Please design the long member of a small indoor robot's welded frame. There is one on each side, 400 a year in all, and I'd like left and right to be the same part.

Measure x from its middle. Two end tubes, 50 mm wide and 25 mm high, butt against its inner face at x = ±330, flush above and below. Two 25 mm square tubes do the same at x = 70 and 260. Posts of 25 mm stand on top at x = -165, 75 and 315. At x = -105, plates welded to both its sides hold a swinging arm and must be 50 mm apart. A castor boss of 40 mm sits underneath at x = 330.

Trays and guards are screwed to the outer face with M5 at x = -236, -144, -45, 45, 97 and 233. The frame rests at x = -105 and 330. Take 1,100 N at x = 75, doubled for bumps. Dry indoor use.

The arm's plates set the width at 50 mm and the end tubes set the height at 25 mm, so the wall is what I choose. The load gives 1,100 × 180 × 255 / 435 = 116 Nm. Rectangular tube with a 2.5 mm wall and rounded corners has a section modulus of about 2,700 mm³, so it sees 43 MPa, or 86 MPa on a bump, against 235 for S235. That steel welds easily and comes as stock tube, so the part is only sawn and drilled in a jig.

It is 730 mm long, which leaves 10 mm beyond each end tube for the weld.

A 2.5 mm wall holds only three turns of M5, so the six holes are 7 mm, for rivet nuts set after coating. They lie at mid-height of the outer face. Bending stress is nil there, and the rail can be turned over to serve the other side.

The part in FreeCAD (millimetres):

```python
"""Rail."""

import FreeCAD as App
import Part
from FreeCAD import Vector

RAIL_L = 730
RAIL_W = 50
TUBE = 25
RAIL_WALL = 2.5
WHEEL_GUARD_SCREWS = (-45, 45)
BATTERY_X = 165
FRONT_BAY_X = -190
FRONT_BAY_SCREWS, REAR_BAY_SCREWS = (FRONT_BAY_X - 46, FRONT_BAY_X + 46), (BATTERY_X - 68, BATTERY_X + 68)
RAIL_NUT_XS = (*FRONT_BAY_SCREWS, *WHEEL_GUARD_SCREWS, *REAR_BAY_SCREWS)
RIVET_NUT = {4: 6, 5: 7}
RIGHT = Vector(0, 1, 0)


def rods(d, points, way, length):
    return [Part.makeCylinder(d / 2, length, p, way) for p in points]


def holes(shape, d, points, way, depth):
    return shape.cut(rods(d, points, way, depth))


def rounded_bar(length, w, h, z, radius):
    """A bar along x with rounded long edges, its underside at z."""
    bar = Part.makeBox(length, w, h, Vector(-length / 2, -w / 2, z))
    long_edges = [e for e in bar.Edges if abs(e.Length - length) < 1e-6]
    return bar.makeFillet(radius, long_edges)


def tube(length, w, h, wall):
    """A rectangular tube along x, lying on z = 0."""
    outer = rounded_bar(length, w, h, 0, wall + 1)
    inner = rounded_bar(length, w - 2 * wall, h - 2 * wall, wall, 1)
    return outer.cut(inner)


rail = tube(RAIL_L, RAIL_W, TUBE, RAIL_WALL)
rail = holes(rail, RIVET_NUT[5], [Vector(x, -RAIL_W / 2, TUBE / 2) for x in RAIL_NUT_XS], RIGHT, RAIL_WALL)

result = rail
Part.show(result)
```
